Each side bay of a driverless vehicle holds two motor drivers, which need a mounting that also carries their heat into the 3 mm steel floor plate. Each driver is 140 x 36 mm in plan, weighs 0.6 kg and has 3 mm thick ears with M4 holes 153 mm apart; from the centre of the mounting, the two stand side by side with their middles at ±20.5 mm across. M4 studs rise from the floor plate at ±100 mm lengthwise and ±30 mm across. Neighbouring parts leave 247 x 85 mm of floor. Drivers have to be exchangeable from above. Two mountings per vehicle make 600 a year.

Heat decides the material. Aluminium 6061 conducts several times better than the steel below it, so a flat plate spreads the heat of both drivers over its whole footprint before it enters the floor.

The plate is 220 x 82 mm and 6 mm thick, laser-cut with corners of 5 mm radius, and stays bare, since paint would hinder the heat. It lies flat on the floor plate over the four studs, whose 5 mm holes leave room to set it.

The drivers' four M4 threads are tapped straight into the plate. Its 6 mm are enough for the 5 mm that an M4 x 8 screw reaches below the ear. So a driver comes off from above without a nut underneath. The stud holes lie outside the drivers' ends, where a socket reaches the nuts with the drivers in place.

The model, in FreeCAD:

```python
"""Driver tray."""

import math
import FreeCAD as App
import Part
from FreeCAD import Vector

SIDES = (1, -1)
QUARTERS = [(-1, 1), (-1, -1), (1, 1), (1, -1)]


def sin(angle):
    return math.sin(math.radians(angle))


def cos(angle):
    return math.cos(math.radians(angle))


def grid_of(length, width, x=0, y=0):
    return [(x + i * length / 2, y + j * width / 2) for i, j in QUARTERS]


def holes(points, diameter, depth):
    """Cylinders for round holes, from z = 0 up, that the caller cuts away."""
    return [Part.makeCylinder(diameter / 2, depth, Vector(x, y, 0)) for x, y in points]


STUD_HOLE = 5  # over the base plate's M4 studs, with room to set what stands on them
DRIVER_TRAY_T = 6
DRIVER_TRAY = (220, 82)
DRIVER_TRAY_STUDS, DRIVER_PITCH = grid_of(200, 60), 41
EAR = 13
DRIVER = (140, 36, 100)


def ear_points(x, y, bearing, size):
    reach = size[0] / 2 + EAR / 2
    return [(x + way * reach * cos(bearing), y + way * reach * sin(bearing)) for way in SIDES]


DRIVER_EARS = [p for way in SIDES for p in ear_points(0, way * DRIVER_PITCH / 2, 0, DRIVER)]

length, width = DRIVER_TRAY
tray = Part.makeBox(length, width, DRIVER_TRAY_T, Vector(-length / 2, -width / 2, 0))
corners = [e for e in tray.Edges if e.BoundBox.ZLength > DRIVER_TRAY_T / 2]
tray = tray.makeFillet(5, corners)
tray = tray.cut(holes(DRIVER_TRAY_STUDS, STUD_HOLE, DRIVER_TRAY_T))
tray = tray.cut(holes(DRIVER_EARS, 4, DRIVER_TRAY_T))

result = tray
Part.show(result)
```
